- Task: turn a ball-ended rocker as a toy robot's leg swings ±8°, and keep that leg in its bearing.
- Datum: hip axis, at the end face of the leg's hollow journal. Depths run toward the robot's middle.
- Journal: 12.6 across at its end, 9.4 bore. Its end has two notches, 4 wide and 2.5 deep, one ahead of the axis and one behind, from 3 outward. A 2.6 mm tapping screw goes in 3.8 below the axis.
- Bearing: 13 bore, its face 0.1 short of the journal's end.
- Rocker: 4.6 ball, 9 below the axis and 9.5 deep. It pushes fore and aft with 15 N if the head is held while a wheel drives.
- A motor plug, 5.8 × 4.5, must pass through during assembly.
- Needed: 400,000 a year, for left and right legs alike.

The leg can't come out if something wider than its bore sits on the journal's end, so the crank starts as a disc 16 mm across and 2.8 mm thick. It laps the bearing's face by 1.5 mm all round.

A screw off the axis shouldn't carry the turning load. Two dogs, 3.9 mm wide, go 2.3 mm into the journal's notches and take it; 15 N at 9 mm is 135 N·mm, or about 5 MPa on their sides. The screw holds the crank on and also takes the 15 N push itself, because the notches are open fore and aft and the dogs could slide along them. On a 2.6 mm shank in a 2.8 mm plate that's about 2 MPa, and it leaves the dogs with less than their 5 MPa.

Two prongs form the fork, with a slot of 4.76 mm for the 4.6 mm ball. They are 4 mm thick in the direction of the push. The ball sits 6.7 mm from their root, so 15 N bends one prong to about 10 MPa, which ABS takes easily. A window of 6.8 × 5.4 mm above the screw lets the plug through. The piece is the same left and right of its middle, so one moulding serves both legs, and it draws straight along the hip axis.

CAD program (OpenSCAD, mm):

```openscad
// Hip crank, as it lies in the right leg: X to the rear, Y up, Z toward the robot's middle. The hip axis is x = y = 0, and the journal's end face lies at z = 14.5. Screwed to that face, the crank keeps the leg in its bearing.

$fn = 96;

LEG_X = 31;
HORN = 9;
FIT_DRAFT = 0.6;
LEAD_IN = 0.4;
BODY_SCREW_D = 2.6;
ROCKER_BALL = 4.6;
FORK_PLAY = 0.12;
JOURNAL_D = 13;
// two dogs of the crank lie in notches of the journal
CRANK_SCREW = [0, -3.8];
DOG_W = 4;
DOG_L = 2.5;
CRANK_X = [13.7, 16.5];
CRANK_D = 16;
PRONG = 4;
PRONG_END = 5;
PLUG_WINDOW = [3.4, -1.2, 4.2];  // in the crank: half width, foot and top

JOURNAL_END = LEG_X - CRANK_X[1];

end = LEG_X - CRANK_X[0];
fork = (ROCKER_BALL + FORK_PLAY) / 2 + 0.02;
wide = PLUG_WINDOW[0];
foot = PLUG_WINDOW[1];
top = PLUG_WINDOW[2];

// A round post in each corner of a rectangle, and all between them.
module posts(x0, x1, y0, y1, r) {
    hull()
        for (x = [x0 + r, x1 - r], y = [y0 + r, y1 - r])
            translate([x, y, 0]) children();
}

// A block along Z with rounded upright edges.
module prism(x0, x1, y0, y1, r, z0, z1) {
    posts(x0, x1, y0, y1, r)
        translate([0, 0, z0]) cylinder(r = r, h = z1 - z0);
}

// A prong of the fork: wider by the draft at its root, chamfered at its tip.
module prong() {
    r = 0.5;
    tip = LEG_X - PRONG_END;
    root = end - 0.5;
    slope = tan(FIT_DRAFT);
    posts(fork, fork + PRONG, -HORN - PRONG / 2 + 0.2, -HORN + PRONG / 2, r)
        rotate_extrude()
            polygon([
                [0, root],
                [r + (tip - root) * slope, root],
                [r + LEAD_IN * slope, tip - LEAD_IN],
                [r - LEAD_IN, tip],
                [0, tip]
            ]);
}

// A dog, chamfered around its lower face.
module dog() {
    long = JOURNAL_D / 2 - 0.6 - wide;
    width = DOG_W - 0.1;
    tip = JOURNAL_END - DOG_L + 0.2;
    high = JOURNAL_END + 0.5 - tip;
    translate([wide, -width / 2, tip])
        hull() {
            translate([LEAD_IN, LEAD_IN, 0])
                cube([long - 2 * LEAD_IN, width - 2 * LEAD_IN, high]);
            translate([0, 0, LEAD_IN])
                cube([long, width, high - LEAD_IN]);
        }
}

difference() {
    union() {
        translate([0, 0, JOURNAL_END])
            cylinder(d = CRANK_D, h = end - JOURNAL_END);
        prism(-fork - PRONG - 0.3, fork + PRONG + 0.3, -HORN - PRONG / 2, 0, 0.5, JOURNAL_END, end);
        for (s = [0, 1])
            mirror([s, 0, 0]) {
                prong();
                dog();
            }
    }
    prism(-wide, wide, foot, top, 0.8, JOURNAL_END - 1, end + 1);
    translate([CRANK_SCREW[0], CRANK_SCREW[1], JOURNAL_END - 1])
        cylinder(d = BODY_SCREW_D + 0.3, h = end - JOURNAL_END + 2);
}
```
